- Two of these hold the pin of a rope pulley near the floor, one on each side of the pulley. The rope levels a press's bed as it is winched up.
- Datum: the pin's axis, 60 mm above the floor. Pin diameter 22 mm.
- The lug joins an upright steel cross plate whose face is 41 mm outward from the axis. That plate is 6 mm thick and reaches from the floor up to the axis's level.
- The lug's inner face stands 18.5 mm from the pulley's mid-plane; a plastic guard ends 3 mm short of it.
- The rope pulls with 0.65 kN and turns through 90 to 110 degrees, from upward to inward.
- The floor may be wet and dirty.
- 2,000 a year.

A rope at 0.65 kN that turns 110 degrees loads the pin with 2 x 0.65 x sin 55° = 1.06 kN, so each lug takes 0.53 kN. On a 22 mm pin in 6 mm plate that is a bearing pressure of 4 MPa. Strength therefore doesn't set the thickness, and 6 mm S355 matches the cross plate it is welded to.

The lug is a flat laser-cut piece. A 20 mm radius round the 23 mm hole leaves 8.5 mm of steel where the pin pulls, and 5.6 mm where the upper side cuts inside that radius, which is still ample for 0.53 kN. From there the sides slope down to a straight edge 50 mm long, which meets the cross plate from 5 to 55 mm below the axis. That leaves 5 mm at top and bottom for the weld to run round. The hole has 1 mm of play, so two welded lugs still accept one pin. The lug is painted with the frame.

The model, in FreeCAD:

```python
"""Pulley lug."""

import FreeCAD as App
import Part
from FreeCAD import Vector

SPAN = 800
POST_W = 100
SIDE_X = SPAN / 2 + POST_W
STRAP_T = 6
SHAFT_HOLE = 23
LOWER_X = 453
LOWER_Z = 60

reach = SIDE_X - STRAP_T - LOWER_X
z = -STRAP_T / 2
sides = Part.makePolygon([
    Vector(0, 20, z),
    Vector(reach, -5, z),
    Vector(reach, 5 - LOWER_Z, z),
    Vector(0, -20, z),
])
nose = Part.Arc(Vector(0, -20, z), Vector(-20, 0, z), Vector(0, 20, z)).toShape()
outline = Part.Wire(sides.Edges + [nose])
lug = Part.Face(outline).extrude(Vector(0, 0, STRAP_T))
lug = lug.cut(Part.makeCylinder(SHAFT_HOLE / 2, STRAP_T + 2, Vector(0, 0, z - 1)))

result = lug
Part.show(result)
```
